A cylinder's rod eye pulls on a 35 mm pin between two steel plates, 60 mm apart. The eye's ball is 43 mm wide, with end faces 40 mm across, and has to stay in the middle of the gap. One of these parts goes on each side of it, slipped in before the pin is pushed through.

Caps outside the plates, each drawn up by an M12 screw, squeeze plates, spacers and ball together. Reckon with 30 kN. The eye's body, 28 mm wide and 80 mm across, swings on the ball and must not rub.

That makes 240 a year, used indoors.

Half of what the ball leaves free is (60 − 43) / 2 = 8.5 mm. Rings of that length would leave no play for slipping them in, and the zinc on their four faces takes up another 0.03 mm or so. So the ring is 8.4 mm long, +0/−0.1; the caps then draw the plates in by the 0.2 to 0.4 mm that this leaves. Its bore of 35.1 mm slides over the pin.

The outside is free. I take 43 mm, which covers the ball's 40 mm face even after a 0.4 mm chamfer. The ring touches the ball on about 244 mm², so 30 kN gives 123 MPa. C45 carries that without the faces settling and the caps working loose.

The eye's body ends 7.5 mm short of the ball's face, so the ring stays clear of it. Turned from tube, bore and faces need little cutting, and the zinc plating keeps rust off.

CAD program (build123d, mm):

```python
"""Eye spacer."""

import math
from types import SimpleNamespace as Sizes
from build123d import *

RELIEF = Sizes(depth=0.5, ramp=2)  # for spindles; this ring has none
UNDERCUT = Sizes(r=1.6, depth=0.3, w=4, ramp=15)  # DIN 509 form E, for spindles; this ring has none
VEE = Sizes(flank=17, mouth=20, depth=13, edge=0.5)  # a brake drum's V groove; this ring has none
ARM = Sizes(w=60, h=80, wall=6, r=9)
EYE = Sizes(d=35, od=80, w=28, ball=56, ball_w=43, reach=125, depth=56)  # ISO 8139
EYE_SPACER_T = (ARM.w - EYE.ball_w) / 2 - 0.1  # +0/-0.1; play for slipping the rings in, which the caps take up
EYE_SPACER = Sizes(start=0, outside=[(43, EYE_SPACER_T)], inside=[(EYE.d + 0.1, EYE_SPACER_T)], edge=0.4)


def flank(steps, start, edge, out):
    """The corners (r, z) of one side of a turned piece, with every proud corner chamfered; out is 1 outside, -1 in a bore."""
    radii = [d / 2 for d, _ in steps]
    ends = [start, *(z for _, z in steps)]
    points = []
    for k, r in enumerate(radii):
        for z, way, beside in ((ends[k], 1, k - 1), (ends[k + 1], -1, k + 1)):
            rise = out * (r - radii[beside]) if 0 <= beside < len(radii) else math.inf
            c = min(edge, rise / 4) if rise > 0.1 else 0
            points += [(r - out * c, z), (r, z + way * c)][::way] if c else [(r, z)]
    return points


def flanks(s):
    edge = s.edge if hasattr(s, "edge") else 1
    return flank(s.outside, s.start, edge, 1), flank(s.inside, s.start, edge, -1)


def vee_half(r):
    """Half the groove's width, r outside the drum's rim."""
    return VEE.mouth / 2 + r * math.tan(math.radians(VEE.flank))


def wedge(r0, r1):
    return [(r0, -vee_half(r0)), (r1, -vee_half(r1)), (r1, vee_half(r1)), (r0, vee_half(r0))]


def vee_rims():
    """The chamfers at the groove's mouth, drawn on past the drum."""
    foot, lip = vee_half(-VEE.edge), vee_half(-VEE.edge) + VEE.edge + 1
    return [(-VEE.edge, -foot), (1, -lip), (1, lip), (-VEE.edge, foot)]


def relief(d, z0, z1):
    """Its corners (r, z), with the ramps drawn on past the journal."""
    return [(d / 2 + way * RELIEF.depth, z) for way, z in ((1, z0 - RELIEF.ramp), (-1, z0 + RELIEF.ramp), (-1, z1 - RELIEF.ramp), (1, z1 + RELIEF.ramp))]


def undercut(d, z):
    """Its corners (r, z) under the shoulder at z, before its root is rounded; the ramp is drawn on past the journal."""
    run = UNDERCUT.depth / math.tan(math.radians(UNDERCUT.ramp))
    return [(d / 2 + way * UNDERCUT.depth, at) for way, at in ((1, z - UNDERCUT.w - run), (-1, z - UNDERCUT.w + run), (-1, z), (1, z))]


def turned(s):
    """Revolves a turned piece's section about z, with its grooves cut and its loaded roots rounded."""
    outer, inner = flanks(s)
    with BuildSketch(Plane.XZ) as section:
        Polygon(*outer, *(inner or [(0, outer[0][1]), (0, outer[-1][1])])[::-1], align=None)
        for d, z0, z1 in s.grooves if hasattr(s, "grooves") else []:
            with Locations((d / 2, z0)):
                Rectangle(20, z1 - z0, align=Align.MIN, mode=Mode.SUBTRACT)
        if hasattr(s, "relief"):
            Polygon(*relief(*s.relief)[::-1], align=None, mode=Mode.SUBTRACT)
        if hasattr(s, "undercut"):
            Polygon(*undercut(*s.undercut)[::-1], align=None, mode=Mode.SUBTRACT)
        for d, z, r in s.roots if hasattr(s, "roots") else []:
            fillet(section.vertices().sort_by_distance((d / 2, z))[0], r)
        if hasattr(s, "vee"):
            with Locations((s.vee[0] / 2, s.vee[1])):
                Polygon(*wedge(-VEE.depth, 1), align=None, mode=Mode.SUBTRACT)
                Polygon(*vee_rims(), align=None, mode=Mode.SUBTRACT)
    revolve(section.sketch.faces(), axis=Axis.Z)


s = EYE_SPACER

with BuildPart() as piece:
    turned(s)

result = piece.part
```
